This part is the root of a robot's hand: an actuator turns it, and everything else in the hand is fixed to it. Take the hinge axis as datum, x ahead and z up. The actuator's output face is 19 mm to the right (y = −19) on both hands, with a 7.96 mm spigot 2 mm long and four M2.5 threads on a 17 mm circle. A wrist cover leaves 24.8 mm from the middle. The hand's upper plate lies on z = 0 with M2.5 screws at x 33, y ±12 and x 24, y 0; its lower plate lies under z = −16.6 with screws at x 33, y ±12. A thumb bracket bolts to either side face, 23 mm from the middle, with two M2.5 screws at x 24.6, z −2.8 and x 32.2, z −5.3. The hand's lower shell narrows toward the wrist: up to x = 18, nothing may lie below z = −13. Peak torque is 4.8 N m; 24 are needed a year, for left and right hands alike.

The actuator offers one face, off to the side, so the hand hangs on a single lug. Only 5.8 mm lies between that face and the wrist cover, and the lug takes 4 mm of it, with countersunk screws so that nothing stands out. An 8 mm reamed hole centres it on the spigot.

At its narrowest the lug is 12.6 mm high. The full 4.8 N m bends it with 4,800 / (4 × 12.6² / 6) = 45 MPa, low for 7075-T6, which also gives the short M2.5 threads a strong hold.

Ahead of the lug the body is a plain block, 19 × 46 × 16.6 mm, whose top and bottom space the two plates. Its lower rear edge is cut away at a slope for the hand's lower shell. Both side faces have the thumb's threads, so one part serves either hand. It is milled from solid, from both sides, because lug and block must stay square to each other.

The part in FreeCAD (millimetres):

```python
"""Palm block. The root of the palm, with the lug that the pitch actuator turns."""

import math
import FreeCAD as App
import Part
from FreeCAD import Vector

WEB_R = 3.3
PITCH_HALF = 19
PITCH_OUT_PCD = 17
BLOCK_X = (19, 38)
BLOCK_Y = 23
BRIDGE_Z = -16.6
THUMB_X = 16
THUMB_DIP = 18
THUMB_SCREWS = (9, 17)  # along the bracket's back
BLOCK_SCREWS = [(33, -12), (33, 12), (24, 0)]

X, Y, Z = Vector(1, 0, 0), Vector(0, 1, 0), Vector(0, 0, 1)
PITCH = {1.6: 0.35, 2: 0.4, 2.5: 0.45, 3: 0.5, 4: 0.7, 5: 0.8, 6: 1, 8: 1.25, 10: 1.5}
CORE = {1.6: 1.25, 2: 1.6, 2.5: 2.05, 3: 2.5, 4: 3.3, 5: 4.2, 6: 5, 8: 6.8, 10: 8.5}
CLEAR = {1.6: 1.8, 2: 2.4, 2.5: 2.9, 3: 3.4, 4: 4.5, 5: 5.5, 6: 6.6, 8: 9}


def turned(at, along, *corners):
    """A solid of revolution from the corners (r, z) of its section, set at a point and along a direction."""
    points = [Vector(r, 0, z) for r, z in corners]
    solid = Part.Face(Part.makePolygon(points + points[:1])).revolve(Vector(0, 0, 0), Z, 360)
    return solid.transformed(App.Placement(Vector(at), App.Rotation(Z, along)).toMatrix())


def clear(at, along, m, depth):
    """A countersunk clearance hole."""
    r = CLEAR[m] / 2
    sink = (2.24 * m + 0.1) / 2
    return turned(at, along, (0, -1.5), (sink + 1.5, -1.5), (r, sink - r), (r, depth), (0, depth))


def tapped(at, along, m, length):
    """A blind tapped hole for a screw that goes in by that length. It ends in the drill's point."""
    thread = round(length + 1.5 * PITCH[m] + 0.15, 1)
    depth = round(thread + 1.5 * PITCH[m] + 0.15, 1)
    d = CORE[m]
    return turned(at, along, (0, 0), (m / 2, 0), (m / 2, thread), (d / 2, thread), (d / 2, depth), (0, depth + 0.3 * d))


def plain(at, along, d, depth):
    return Part.makeCylinder(d / 2, depth, Vector(at), along)


def lug_screws(y):
    r = PITCH_OUT_PCD / 2
    return [Vector(r * math.cos(math.radians(a)), y, r * math.sin(math.radians(a))) for a in range(45, 360, 90)]


def thumb_screws(y):
    dip = math.radians(THUMB_DIP)
    return [Vector(THUMB_X + s * math.cos(dip), y, -s * math.sin(dip)) for s in THUMB_SCREWS]


def palm_block_holes():
    lug = BLOCK_Y - PITCH_HALF
    return [*(clear(p, Y, 2.5, lug) for p in lug_screws(-BLOCK_Y)), plain((0, -BLOCK_Y, 0), Y, 8, lug),
            *(tapped(p, Y * -side, 2.5, 4) for side in (1, -1) for p in thumb_screws(side * BLOCK_Y)),
            *(tapped((x, y, 0), Z * -1, 2.5, 3.4) for x, y in BLOCK_SCREWS),
            *(tapped((x, y, BRIDGE_Z), Z, 2.5, 4.1) for x, y in BLOCK_SCREWS[:2])]


def lug_outline(y):
    """The lug's face: a disc of radius 13 with a web that runs into the block."""
    r = 13
    corner = x0 - 3
    slope = math.atan2(r, corner)  # of the web's upper edge, from the disc's top down to the corner
    t = WEB_R * math.tan(slope / 2)
    meet = Vector(r * math.sin(2 * slope), y, r * math.cos(2 * slope))  # where that edge leaves the disc
    fillet_start = Vector(corner + t, y, 0)
    fillet_mid = Vector(corner + t - WEB_R * math.sin(slope / 2), y, WEB_R * (1 - math.cos(slope / 2)))
    fillet_end = Vector(corner - t * math.cos(slope), y, t * math.sin(slope))
    bottom = Vector(0, y, -r)
    return Part.Face(Part.Wire([
        Part.Arc(meet, Vector(-r, y, 0), bottom).toShape(),
        Part.LineSegment(bottom, Vector(x0, y, BRIDGE_Z)).toShape(),
        Part.LineSegment(Vector(x0, y, BRIDGE_Z), Vector(x1, y, BRIDGE_Z)).toShape(),
        Part.LineSegment(Vector(x1, y, BRIDGE_Z), Vector(x1, y, 0)).toShape(),
        Part.LineSegment(Vector(x1, y, 0), fillet_start).toShape(),
        Part.Arc(fillet_start, fillet_mid, fillet_end).toShape(),
        Part.LineSegment(fillet_end, meet).toShape(),
    ]))


x0, x1 = BLOCK_X
part = Part.makeBox(x1 - x0, 2 * BLOCK_Y, -BRIDGE_Z, Vector(x0, -BLOCK_Y, BRIDGE_Z))
lug = lug_outline(-BLOCK_Y).extrude(Y * (BLOCK_Y - PITCH_HALF))
part = part.fuse(lug).removeSplitter()

# clears the rounded corners of the hand's lower shell
corners = [(x0 - 1, BRIDGE_Z + 4), (-9, BRIDGE_Z + 4), (-9, -20), (x0 + 6, -20), (x0 + 6, BRIDGE_Z)]
points = [Vector(x, -30, z) for x, z in corners]
part = part.cut(Part.Face(Part.makePolygon(points + points[:1])).extrude(Y * 60))

part = part.cut(palm_block_holes())

result = part.removeSplitter()
Part.show(result)
```
